In a patient lift, a vertical ball screw moves a carriage that tips by up to 2.4° under load, and this part passes the lift's force on without letting that tilt reach the nut. The nut sits in a block 44 mm across its two flats and 58 mm the other way; from each flat a trunnion carries an acetal shoe, 13.8 mm square with its corners rounded to 2, and 7.5 long, with a flange 20 mm square and 1.5 thick against the block. The shoes must be able to slide up to 1.5 mm forward and 5 back.

The carriage plate's rear face lies 63 mm ahead of the screw's axis, with holes for four M6 screws at ±17 across and ±12 in height, and 5 mm dowels at ±17. A guard leaves 34.8 mm to either side of the axis and 45 behind. A proximity switch, its face 31.5 mm to the left and 15 behind, must sense the part from 1.5 mm. The drive's current limit allows 4.5 kN, at which the screw tries to turn the nut with 4 N m; the part must hold it. 50 a year.

The nut has to rock and slide, yet be lifted, so the part is a fork, open to the rear. The block with its shoes slides in from behind. Each prong has a slot 14 mm high, which leaves a shoe 0.2 mm of play; the prongs stand 47.4 mm apart, 0.2 clear of each shoe's flange.

The sides lie 30 mm from the axis, which gives the switch its 1.5 mm and leaves prongs 6.3 thick. Above and below the slot 13 mm remain. With a shoe 5 mm back, half of 4.5 kN bends that finger at its weakest section, 9 mm ahead of the axis, with 2,250 N × 14 mm / 196 mm³ = 161 MPa. The slot's round end raises this locally to an estimated 222, still to be tested. The shoes' flanges also keep the nut from turning: their edges, 20 mm apart, press the prongs outward with 4,000 N mm / 20 mm = 200 N, half of it on each finger. With the shoe 5 mm back that adds 100 N × 24 mm / 90 mm³ = 27 MPa, and makes about 249 locally. Milled 6061-T6 is sure only to 240, so in that alloy the fork would miss by about 9 MPa. It is therefore milled from 7075-T6, which yields above 400.

One dowel sits in a reamed hole. The other sits in a slot 6 mm long, so the two holes' spacing can't jam them. A pocket behind the mounting face saves weight.

The model, in FreeCAD:

```python
"""Nut bracket, milled from aluminium 7075-T6: 6061-T6 is too weak for the fingers. A fork; its origin lies on the screw's axis. One dowel locates it in a reamed hole, and the other clocks it in a slot."""

import FreeCAD as App
import Part
from FreeCAD import Vector

PY = Vector(0, 1, 0)
PITCH = {3: 0.5, 4: 0.7, 5: 0.8, 6: 1, 8: 1.25, 10: 1.5}
SLIP = 0.04  # a spigot is so much under its bore
DOWEL = (5, 12)  # ISO 2338, in reamed holes


def grid(xs, ys, zs):
    many = lambda v: v if isinstance(v, (tuple, list)) else (v,)
    return [(x, y, z) for x in many(xs) for y in many(ys) for z in many(zs)]


def both(half, middle=0):
    return (middle - half, middle + half)


POST_Y = -25
NUT_FLANGE_D = 58
NUT_FLATS = 44
CARRIAGE_Y = (-100, -88)
NUT_BRACKET, NUT_BRACKET_SCREWS = (30, -3, 20), (both(17), both(12))
SHOE_FLANGE = (20, 1.5)
SHOE_PLAY = 0.2
FORK_HALF, FORK_ROOT = NUT_FLATS / 2 + SHOE_FLANGE[1] + SHOE_PLAY, -NUT_FLANGE_D / 2 - 4
FORK_SLOT, FORK_SLOT_END = 14, -6  # its width, and the middle of its round end
DOWEL_SLOT, DOWEL_SEAT = (DOWEL[0] + 1, DOWEL[0] + SLIP), DOWEL[1] / 2 + 2  # length and width; depth of a dowel's hole or slot


def block(x, y, z):
    """A box between two values on each axis."""
    return Part.makeBox(x[1] - x[0], y[1] - y[0], z[1] - z[0], Vector(x[0], y[0], z[0]))


def drill(shape, spots, way, d, depth):
    for p in spots:
        shape = shape.cut(Part.makeCylinder(d / 2, depth, Vector(*p), way))
    return shape


def tap(shape, spots, way, thread, depth):
    """Blind tapped holes; the core hole goes three pitches deeper."""
    shape = drill(shape, spots, way, thread, depth)
    return drill(shape, spots, way, thread - PITCH[thread], depth + 3 * PITCH[thread])


def rounded(shape, corners, radius):
    """Rounds the upright edges at (x, y) of a shape that is centred on z = 0."""
    edges = [e for e in shape.Edges
             if any(e.CenterOfMass.distanceToPoint(Vector(x, y, 0)) < 1e-3 for x, y in corners)]
    return shape.makeFillet(radius, edges)


(half, back, high), front, (locating, clocking) = NUT_BRACKET, CARRIAGE_Y[1] - POST_Y, NUT_BRACKET_SCREWS[0]
tip = back - POST_Y
arm = [(half, front), (half, tip), (FORK_HALF, tip), (FORK_HALF, FORK_ROOT)]
corners = arm + [(-x, y) for x, y in arm[::-1]]
outline = Part.makePolygon([Vector(x, y, -high) for x, y in corners + corners[:1]])
bracket = Part.Face(outline).extrude(Vector(0, 0, 2 * high))
bracket = rounded(bracket, [(x, tip) for x in both(FORK_HALF)], 2)
bracket = rounded(bracket, [(x, FORK_ROOT) for x in both(FORK_HALF)], 8.5)

# slot through both arms, open at the tip
r = FORK_SLOT / 2
a = Vector(-half, FORK_SLOT_END, r)
b = Vector(-half, FORK_SLOT_END, -r)
c = Vector(-half, tip, -r)
d = Vector(-half, tip, r)
fork_slot = Part.Wire([
    Part.Arc(a, Vector(-half, FORK_SLOT_END - r, 0), b).toShape(),
    Part.LineSegment(b, c).toShape(),
    Part.LineSegment(c, d).toShape(),
    Part.LineSegment(d, a).toShape(),
])
bracket = bracket.cut(Part.Face(fork_slot).extrude(Vector(2 * half, 0, 0)))

# lightening
u, v = both(10), (front + 7, FORK_ROOT - 7)
bracket = bracket.cut(rounded(block(u, v, both(high)), [(x, y) for x in u for y in v], 7))

bracket = drill(bracket, [(locating, front, 0)], PY, DOWEL[0], DOWEL_SEAT)

length, width = DOWEL_SLOT
r = width / 2
left, right = both(length / 2 - r, clocking)
a = Vector(left, front, -r)
b = Vector(right, front, -r)
c = Vector(right, front, r)
d = Vector(left, front, r)
slot = Part.Wire([
    Part.LineSegment(a, b).toShape(),
    Part.Arc(b, Vector(right + r, front, 0), c).toShape(),
    Part.LineSegment(c, d).toShape(),
    Part.Arc(d, Vector(left - r, front, 0), a).toShape(),
])
bracket = bracket.cut(Part.Face(slot).extrude(PY * DOWEL_SEAT))

bracket = tap(bracket, grid(NUT_BRACKET_SCREWS[0], front, NUT_BRACKET_SCREWS[1]), PY, 6, 15)

result = bracket.removeSplitter()
Part.show(result)
```
